An operator limits a valve's opening by turning this knob, with the air off. It works in an M10 × 1 thread that runs from the cover's top face to 16 mm below it, with a 12 mm bore beyond. There the end of a piston rod, with a 5 mm hole in its middle, stands 20.5 mm below the top face when the valve is shut and 16.5 mm when fully open; the knob must be able to stop it anywhere between. The rod pushes up with at most 554 N. A lock nut 33 mm across and 9 mm high sits on the cover round the screw and must stay reachable. Acid fumes are present. Annual need is 10,000.

Knob and screw are one piece of PVDF, so there is no joint to slip and no metal to corrode. It is moulded, and the stem is then turned and threaded, which gives a thread without a parting line.

The stem is 30 mm long. At full flow its end is 16.5 mm below the cover's face and the grip 13.5 mm above it, 4.5 mm clear of the lock nut. Four turns bring it down to the shut position with 0.5 mm to spare.

A 4 mm hole cores the stem and still leaves 47 mm² at the thread's root: 554 / 47 = 12 MPa. The end is a ring that bears round the rod's hole.

The grip is 29 mm across, narrower than the lock nut, so fingers reach both. Pockets 5.5 mm deep from below leave a 3 mm top and rim.

The part in CadQuery (millimetres):

```python
"""Knob. z = 0 is the grip's underside, 13.5 mm above the cover's top face at full flow; the stem points down."""

from math import asin, cos, radians, sin, tan
import cadquery as cq

DRAFT = 0.5
CORE_DRAFT = 1
PLATE_H, BODY_H, CYLINDER_H, COVER_H = 10, 38, 42, 14
FLOW_Z = 27
WALL = 3
RIB = 1.6
ROOT_R = 0.6
LIFT = 4  # the rod's travel from shut to fully open
SEAT_H = 12.5
PLUG_H = 6
RELIEF_W = 1.6
PISTON_L = 38
KNOB_D = 29
KNOB_H = 8.5
LOCK_H = 9
GRIP_EDGE = 1.5
ADJUST_D = 10
ADJUST_DEPTH = 0.65
STEM_CORE = 4
ADJUST_SPARE = 0.5  # travel left when the stem holds the valve shut, for the seat to bed in
CYLINDER_Z = PLATE_H + BODY_H
COVER_Z = CYLINDER_Z + CYLINDER_H
TOP_Z = COVER_Z + COVER_H
SEAT_Z = FLOW_Z + SEAT_H
PISTON_Z = SEAT_Z + PLUG_H
KNOB_Z = TOP_Z + LOCK_H + LIFT + ADJUST_SPARE
STEM_L = KNOB_Z - PISTON_Z - PISTON_L - LIFT


def lean(height, angle=DRAFT):
    return height * tan(radians(angle))


def turned(points):
    return cq.Workplane("XZ").polyline(points).close().revolve(360, (0, 0, 0), (0, 1, 0))


def ring_pockets(inside, outside, height):
    """A ring of six pockets between ribs."""

    def arc_points(r):
        start = asin(RIB / 2 / r)
        return [(r * cos(a), r * sin(a)) for a in (start, radians(30), radians(60) - start)]

    i0, i1, i2 = arc_points(inside / 2)
    o0, o1, o2 = arc_points(outside / 2)
    outline = (
        cq.Sketch()
        .segment(i0, o0)
        .arc(o0, o1, o2)
        .segment(o2, i2)
        .arc(i2, i1, i0)
        .assemble()
        .vertices()
        .fillet(0.8)
        .reset()
    )
    pocket = (
        cq.Workplane("XY")
        .placeSketch(outline)
        .extrude(height, taper=CORE_DRAFT)
        .faces(">Z")
        .edges()
        .fillet(ROOT_R)
    )
    return [pocket.rotate((0, 0, 0), (0, 0, 1), 60 * i) for i in range(6)]


stem, root = ADJUST_D / 2, ADJUST_D / 2 - ADJUST_DEPTH
chamfer = 0.5
knob = (
    turned([(0, 0), (KNOB_D / 2 - chamfer, 0),
            (KNOB_D / 2 - chamfer * sin(radians(DRAFT)), chamfer * cos(radians(DRAFT))),
            (KNOB_D / 2 - lean(KNOB_H), KNOB_H), (0, KNOB_H)])
    .faces(">Z")
    .edges()
    .fillet(GRIP_EDGE)
)

# adjusting screw M10 x 1
screw = turned([(0, 0), (0, -STEM_L), (root, -STEM_L), (stem, ADJUST_DEPTH - STEM_L), (stem, -RELIEF_W),
                (root, -RELIEF_W), (root, 0)])
knob = knob.union(screw)

# cored out
core_top = KNOB_H - WALL
core = turned([(0, -STEM_L), (STEM_CORE / 2, -STEM_L),
               (STEM_CORE / 2 - lean(STEM_L + core_top), core_top), (0, core_top)])
knob = knob.cut(core)

for pocket in ring_pockets(ADJUST_D + 1, KNOB_D - 2 * WALL, KNOB_H - WALL):
    knob = knob.cut(pocket)

result = knob
```
